An emergency stop button sits in a thin cover between two aluminium box tubes, 86 mm apart and 50 mm deep with corners of 10 mm radius, which form the neck of a robot. A cross-piece on each side of the button must join the tubes and take a blow of 250 N on it, 125 N each, directed across the tubes' depth. The pieces lie with their middles 22 mm from the button's axis, whose nut measures 31 mm over corners. Covers of 1.5 mm sheet lie flush with the tubes' faces, front and back, and need fixing points here for M3 screws 64 mm apart. Cables of up to 5.5 mm pass along the neck. Two per robot make 1,600 a year, for indoor use.

The button's nut limits the thickness: with its middle 22 mm away, a 10 mm plate leaves 17 mm to the axis and clears the nut's corners by about 1.4 mm. Ten millimetres is also enough edge to tap for the covers' M3 screws, so no brackets are needed.

The plate is 86 mm long to meet both tubes and 47 mm deep, which puts its edges 1.5 mm under the tube faces. The covers then lie flush and rest on it, and a blow goes straight into the edge. The plate touches the tubes, and is welded to them, over the middle 30 mm only; their rounded corners leave gaps that widen to 4.7 mm at its edges.

A 44 x 26 mm window passes the cables and leaves a 10.5 mm bar along each edge. Even if one bar alone carried 125 N as a simple beam over 86 mm, it would see 2.7 N m, or 15 MPa.

5052 welds well to the tubes and keeps useful strength beside the weld. The outline is laser-cut. Both edges have the same two threads, so the piece cannot be welded in the wrong way round.

The model, in FreeCAD:

```python
"""Neck rung.

0 is the middle of one broad face, so the piece's own middle lies at z = 5. x runs from tube to tube, y through their depth, z along them.
"""

import FreeCAD as App
import Part
from FreeCAD import Vector

SIDES = (-1, 1)
MAST_W = 146
MAST_POST = 30
MAST_D = 50
POST_IN = MAST_W / 2 - MAST_POST
COVER_T = 1.5
COVER_SCREW_X = 32
NECK_PLATE = 10


def centred(width, length, height):
    """A block standing on z = 0, centred in x and y."""
    return Part.makeBox(width, length, height, Vector(-width / 2, -length / 2, 0))


half = MAST_D / 2 - COVER_T
rung = centred(2 * POST_IN, 2 * half, NECK_PLATE)

window = centred(44, 26, NECK_PLATE)
upright = [e for e in window.Edges if e.BoundBox.ZLength > NECK_PLATE / 2]
rung = rung.cut(window.makeFillet(10, upright))

for s in SIDES:
    for x in (-COVER_SCREW_X, COVER_SCREW_X):
        rung = rung.cut(Part.makeCylinder(3 / 2, 7, Vector(x, s * half, NECK_PLATE / 2), Vector(0, -s, 0)))

result = rung
Part.show(result)
```
